A white toy robot needs a black strip round the left side of its waist, and there is no paint line. Measured from the robot's centreline, the floor and the front-to-back seam, the waist is 34.9 mm half wide and 26.6 deep at 86.8 high, and 33 and 25.4 at 102 high, with a superellipse section of exponent 2.35; the strip has the room between steps at 86.8 and 97.2 high, from an apron edge at 15.4 to 16.4 mm out round to the seam. The wall has two 2.15 mm holes running straight forward, 21 and 27.5 mm out at 91.6 and 91.8 high, ending on inside flats about 19 and 12 mm ahead of the seam; a child's 90 N pull must not free the strip, and 100,000 are needed a year.

Colour without paint means a separate piece, so I mould the strip in black ABS. It follows the waist at a constant 1.2 mm or so and is about 9 mm high, which leaves a narrow gap to the steps above and below. At the side it runs out at the seam.

Both pegs point straight back, along the mould's pull, although the surface curves away from them. So the part needs no side action and pushes straight into the wall. The pegs are 2 mm thick and their ends are staked to heads 3.2 mm across and 0.8 high on the inside flats. A 90 N pull shared by two shanks of 3.1 mm² each is 14 MPa, which ABS bears. Two pegs also stop the strip from turning, which one would not.

The pegs alone would not hold the end at the seam. It lies open to a fingernail and would be free for about 17 mm behind the outer peg, so 90 N outward there would put 1,530 N mm on a section 9 mm by 1.2, about 700 MPa where ABS bears some 40. So from 2 mm behind the outer peg to the seam, I bond the whole back of the strip to the wall, which is ABS too, with a thickened ABS solvent cement that fills the gap of some 0.1 mm and leaves no edge to lift. A nail can then only push forward on the 1.2 mm step at the seam, and 90 N there shears a bond of some 15 mm by 9 at 0.7 MPa, where cemented ABS bears about 5 once dry. The cement stays off the peg, which is under stress once staked and could craze. The end is pressed to the wall until the cement grips, and what squeezes out is wiped off before the shells close.

CAD program (FreeCAD, mm):

```python
"""Left waist trim. x runs out from the robot's centreline, y up from the floor and z forward from the seam."""

import FreeCAD as App
import Part
from FreeCAD import Vector
from math import atan2, cos, dist, hypot, radians, sin, tan

WALL = 1.5
DRAFT, PIN_DRAFT = 1.5, 0.8
BEYOND = 62  # a depth outside every shell
LEGS = ((86.8, 34.9, 26.6), (102, 33, 25.4))  # y, half width and depth at the waist
FULLNESS = 2.35
BELT = ((16.4, 87.3, 0.6), (41, 87.1), (41, 96.6), (17.3, 96.4, 5.5))
BELT_THICK, BELT_PEGS = 1.3, ((21, 91.6), (27.5, 91.8))
PEG_D = 2
STAKE_D = 3.2
STAKE_HIGH = 0.8
TRIM_GAP = 0.08  # from behind the outer peg to the seam, ABS solvent cement fills the gap and bonds the strip to the wall


def row_at(run, grow, y):
    """The half width and depth at y of a body whose whole surface is moved out by grow."""
    a, b = run
    rates = [(v - u) / (b[0] - a[0]) for u, v in zip(a[1:], b[1:])]
    return [v + (y - a[0]) * r + grow * hypot(1, r) for v, r in zip(a[1:], rates)]


def arch(y, half, high, lean):
    """A section over the seam, drafted at its feet."""
    k = (8 * 2 ** (-1 / FULLNESS) - 4) / 3
    slope = k * high * tan(radians(DRAFT))
    poles = [(-half, 0), (slope - half, k * high), (-k * half, high), (k * half, high), (half - slope, k * high), (half, 0)]
    curve = Part.BSplineCurve()
    curve.buildFromPolesMultsKnots([Vector(x, y + lean * z, z) for x, z in poles], [4, 2, 4], [0, 1, 2], False, 3)
    return curve.toShape()


def hull(run, grow):
    """Half a body, lofted along y through its rows and standing on the seam. Both ends have draft."""
    low, top = run[0][0] - grow, run[1][0] + grow
    lean = tan(radians(0.7))
    arches = [arch(low, *row_at(run, grow, low), lean), arch(top, *row_at(run, grow, top), -lean)]
    skin = Part.makeLoft([Part.Wire([edge]) for edge in arches], False, True)
    (a, b), (c, d) = [[v.Point for v in edge.Vertexes] for edge in arches]
    feet = [Part.makeLine(a, b), Part.makeLine(c, d)]
    ends = [Part.Face(Part.Wire([edge, foot])) for edge, foot in zip(arches, feet)]
    floor = Part.Face(Part.makePolygon([a, b, d, c, a]))
    shell = Part.makeShell(skin.Faces + ends + [floor])
    shell.sewShape()
    return Part.makeSolid(shell)


def depth(run, grow, x, y):
    """How far that body's surface stands over the seam at x, y."""
    half, high = row_at(run, grow, y)
    return high * (1 - abs(x / half) ** FULLNESS) ** (1 / FULLNESS)


def inset(outline, by):
    """The outline moved inward."""
    corners, moved = [(*corner, 1.2)[:3] for corner in outline], []
    for a, b, c in zip(corners[-1:] + corners, corners, corners[1:] + corners[:1]):
        p, q = atan2(b[1] - a[1], b[0] - a[0]), atan2(c[1] - b[1], c[0] - b[0])
        mitre = by / (1 + cos(p - q))
        moved.append((b[0] - mitre * (sin(p) + sin(q)), b[1] + mitre * (cos(p) + cos(q)), max(b[2] - by * sin(q - p), 0.3)))
    return moved


def ring(outline, by, z):
    """The outline's sides and round corners, moved inward, at a height z."""
    corners, edges = inset(outline, by), []

    def toward(a, b):
        """The point where the round corner at a meets the side to b."""
        t = min(a[2] / dist(a[:2], b[:2]), 0.45)
        return Vector(a[0] + (b[0] - a[0]) * t, a[1] + (b[1] - a[1]) * t, z)

    for a, b, c in zip(corners, corners[1:] + corners[:1], corners[2:] + corners[:2]):
        edges.append(Part.LineSegment(toward(a, b), toward(b, a)).toShape())
        corner = Part.BezierCurve()
        corner.setPoles([toward(b, a), Vector(b[0], b[1], z), toward(b, c)])
        edges.append(corner.toShape())
    return Part.Wire(edges)


def stack(outline, *levels):
    """A solid ruled through rings of (inset, height)."""
    return Part.makeLoft([ring(outline, *level) for level in levels], True, True)


def peg_seat(run, wall, x, y):
    """The depth of the flat inside a shell on which a peg is staked."""
    return round(min(depth(run, -wall, x + dx, y + dy) for dx, dy in ((2, 0), (-2, 0), (0, 2), (0, -2))) - 0.8, 1)


def peg(x, y, seat, root):
    """A peg with its head as staked."""
    high = root - seat
    post = Part.makeCone(PEG_D / 2, PEG_D / 2 + high * tan(radians(PIN_DRAFT)), high, Vector(x, y, seat))
    head = Part.makeCylinder(STAKE_D / 2, STAKE_HIGH, Vector(x, y, seat - STAKE_HIGH))
    return post.fuse(head)


BELT_SEATS = [(x, y, peg_seat(LEGS, WALL, x, y)) for x, y in BELT_PEGS]

waist = ((LEGS[0][0] - 2, *LEGS[0][1:]), LEGS[1])
inside = hull(waist, TRIM_GAP + 0.2)
for x, y, seat in BELT_SEATS:
    inside = inside.cut(peg(x, y, seat, BEYOND))
outside = hull(waist, BELT_THICK + 0.2).common(stack(BELT, (0, 0), (0.4, 36)))

result = outside.cut(inside)
Part.show(result)
```
